The tray hangs under a drone and holds its battery crosswise beneath. Datum: the battery's middle, x to the right as seen from the front, y to the rear.

- Four hangers stand on top, with M3 bolts at x = ±34, y = -48 and +32.
- The pack is 152 x 49 x 35 mm and 490 g. Two 10 mm straps hold it, and a landing at 4 g pulls with 20 N. Two rubber pads, 32 x 42 x 2 mm, are stuck under the tray at (±44, 0) and keep the pack clear of the power module's tie.
- A power module, 34 x 24 mm, is taped and tied on top at (-22, 8).
- A video transmitter, 24 x 12 mm in plan, hangs beneath at (-12, -58), held by tape and two 3.6 mm ties. Its supply wires come down from above at about (-12, -27).

The straps may lie anywhere along the pack. The tray must be light and mustn't short a chafed lead. 3,000 a year, and no money for a press tool.

Chafed leads rule out bare metal, so I rout the tray from 2 mm phenolic laminate, which needs no press tool.

It is 124 mm wide and runs from -64 to +39 mm, with the front corners cut back. The straps pass through 15 x 4 mm slots at x = ±50, close to the pack's long sides and clear of the hangers.

Two windows, 50 mm wide, save weight. The bar left between them is 26 mm wide, so the module's tie can go round it. The front window also lets the transmitter's wires through. Two 4 mm slots behind the transmitter let its ties loop round the front edge.

The weakest place is beside the front window, where a strap slot leaves 22 mm of width. There 4 N at the hanger × 21.5 mm gives about 6 MPa, so 2 mm is thick enough.

The part in FreeCAD (millimetres):

```python
"""Battery tray. The origin is over the battery's middle."""

import FreeCAD as App
import Part
from FreeCAD import Vector

M3_CLEAR = 3.4
RAIL_X = 34
BATTERY_SIZE, BATTERY_Y = (152, 49, 35), 65
TRAY_T = 2
TRAY_W = 124
TRAY_FRONT = BATTERY_Y - 64
TRAY_BACK = BATTERY_Y + 39
TRAY_HANGER_Y = (BATTERY_Y - 48, BATTERY_Y + 32)
TRAY_WINDOW_W, TRAY_WINDOWS = 50, [(-31, -5), (21, 32)]  # from and to, behind the battery's middle
STRAP_X = 50
STRAP_W = 10
TIE_W = 3.6
VIDEO_SIZE, VIDEO_AT, VIDEO_TIES = (24, 12, 27), (-12, TRAY_FRONT + 6), (-20, -4)


def corners(x, y):
    return [(x, y), (-x, y), (-x, -y), (x, -y)]


def round_corners(plate, radius):
    """The plate with all its upright edges rounded."""
    return plate.makeFillet(radius, [e for e in plate.Edges if e.BoundBox.ZLength > TRAY_T / 2])


def slot(x, y, length, width):
    """A slot along x, centred on (x, y), as thick as the tray."""
    r = width / 2
    left, right = x - length / 2 + r, x + length / 2 - r
    wire = Part.Wire([
        Part.LineSegment(Vector(left, y - r, 0), Vector(right, y - r, 0)).toShape(),
        Part.Arc(Vector(right, y - r, 0), Vector(right + r, y, 0), Vector(right, y + r, 0)).toShape(),
        Part.LineSegment(Vector(right, y + r, 0), Vector(left, y + r, 0)).toShape(),
        Part.Arc(Vector(left, y + r, 0), Vector(left - r, y, 0), Vector(left, y - r, 0)).toShape(),
    ])
    return Part.Face(wire).extrude(Vector(0, 0, TRAY_T))


front, back = TRAY_FRONT - BATTERY_Y, TRAY_BACK - BATTERY_Y
half = [(RAIL_X + 6, front), (TRAY_W / 2, front + 24), (TRAY_W / 2, back)]
points = [Vector(x, y, 0) for x, y in half + [(-x, y) for x, y in reversed(half)]]
tray = Part.Face(Part.makePolygon(points + points[:1])).extrude(Vector(0, 0, TRAY_T))
tray = round_corners(tray, 6)

cuts = [slot(x, y, STRAP_W + 5, 4) for x, y in corners(STRAP_X, BATTERY_SIZE[1] / 2 + 2)]
for start, end in TRAY_WINDOWS:
    window = Part.makeBox(TRAY_WINDOW_W, end - start, TRAY_T, Vector(-TRAY_WINDOW_W / 2, start, 0))
    cuts.append(round_corners(window, 5))
for x in VIDEO_TIES:
    cuts.append(slot(x, VIDEO_AT[1] + VIDEO_SIZE[1] / 2 + 2 - BATTERY_Y, TIE_W + 5, 4))
for x in (RAIL_X, -RAIL_X):
    for y in TRAY_HANGER_Y:
        cuts.append(Part.makeCylinder(M3_CLEAR / 2, TRAY_T, Vector(x, y - BATTERY_Y, 0)))

result = tray.cut(cuts)
Part.show(result)
```
